This open vessel holds the liquid soap of a countertop dispenser and carries its lid and pump. It must take a 250 ml refill, stay within 85 mm across, and not tip when the pump is pressed 20 mm off the axis.

Depths count from the rim's top. The lid rests on the rim with a step of 70.1 to 72.6 mm diameter. Its skirt reaches 4.5 mm down, with a springy sealing bead of 70.74 mm at 0.9 mm and four catches, 6 mm wide and 71.2 mm over their crests, at 2.9 mm. The catches have 30 degree ramps and must carry 7 N when the dispenser is lifted. The pump's suction tube ends 97.1 mm down and should stop 1 to 3 mm short of the floor. A hard push brings 100 N down onto the rim. The cup stands on wet counters; 300,000 are needed a year.

The cup is injection moulded in PP, which stands soap and is light. It flares all the way up, from 55.6 mm at the foot to 74.4 mm at the rim, so a straight pull frees it inside and out. The wall is 1.9 mm and the volume to the brim about 290 ml, which leaves room for the pump.

The mouth is just under 0.2 mm tighter than the lid's bead. The groove for the catches is 71.4 mm across, so they lie in it unstressed. It is only about 0.45 mm deep with 30 degree flanks, and strips off the core with 1.3% of stretch.

The floor lies 99 mm below the rim, 1.9 mm under the tube. Beneath it a recess 48 mm wide and 1.2 mm deep leaves a foot ring to stand on, and the gate is drilled off in a dimple at its middle, clear of the counter. The ring bears out to almost 26 mm from the axis, beyond the 20 mm of an off-centre press.

The model, in CadQuery:

```python
"""Cup. Heights count up from the counter; the rim's top, from which the brief counts depths, is at CUP_H."""

import cadquery as cq
from math import radians, tan

DRAFT = 0.6
HOLD_RING_H = 0.15
FLANK = 30  # of the groove for the catches, measured from the axis
CUP_H, CUP_WALL, CUP_RIM_R, CUP_FOOT_R = 102, 1.9, 0.7, 2
CUP_SIDE = [(27.8, 0), (28.4, 14), (29, 28), (30.8, 44), (33.3, 61), (35.6, 79), (37, 96), (37.2, CUP_H)]  # radius, height
CUP_FLOOR_Z, CUP_FLOOR_R = 3, 2
CUP_RECESS_D, CUP_RECESS_H = 48, 1.2  # inside the foot ring
DIMPLE_H, DRILL_POINT = 0.5, 118  # where the sprue is trimmed off
SKIRT_D = 70.1
SKIRT_TAPER = 2
CATCH_DOWN = 2.9
CATCH_H = 0.65
CATCH_PLAY = 0.1


def slope(height, angle=DRAFT):
    return abs(height) * tan(radians(angle))


CATCH_FOOT_D = SKIRT_D - 2 * slope(CATCH_DOWN, SKIRT_TAPER)


def spun(*points):
    """A ring or disc about z, from the corners (radius, height) of its section."""
    return cq.Workplane("XZ").polyline(points).close().revolve(360, (0, 0), (0, 1))


def post(d, start, end, draft=DRAFT):
    """A round post or core, d across at start, that narrows toward end by the draft."""
    return spun((0, start), (d / 2, start), (d / 2 - slope(end - start, draft), end), (0, end))


def hold_ring(d, z, height=HOLD_RING_H):
    """A low ring on the diameter d, with a ramp on both sides; a negative height points inward."""
    crest, foot, land = d / 2 + height, d / 2 - height / 8, 0.15
    half = land + abs(crest - foot) / tan(radians(FLANK))
    return spun((foot, z - half), (crest, z - land), (crest, z + land), (foot, z + half))


inside = [(r - CUP_WALL, max(z, CUP_FLOOR_Z)) for r, z in CUP_SIDE]
cup = (
    cq.Workplane("XZ")
    .spline(CUP_SIDE)
    .lineTo(*inside[-1])
    .spline(inside[::-1])
    .lineTo(0, CUP_FLOOR_Z)
    .lineTo(0, 0)
    .close()
    .revolve(360, (0, 0), (0, 1))
)
cup = cup.faces(">Z").edges().fillet(CUP_RIM_R)
cup = cup.edges(cq.selectors.NearestToPointSelector((0, 0, CUP_FLOOR_Z))).fillet(CUP_FLOOR_R)
cup = cup.faces("<Z").edges().fillet(CUP_FOOT_R)
cup = (
    cup.cut(hold_ring(CATCH_FOOT_D, CUP_H - CATCH_DOWN, CATCH_H + CATCH_PLAY))
    .cut(post(CUP_RECESS_D, 0, CUP_RECESS_H, 30))
    .cut(spun((0, 0), (slope(CUP_RECESS_H + DIMPLE_H, DRILL_POINT / 2), 0), (0, CUP_RECESS_H + DIMPLE_H)))
)

result = cup
```
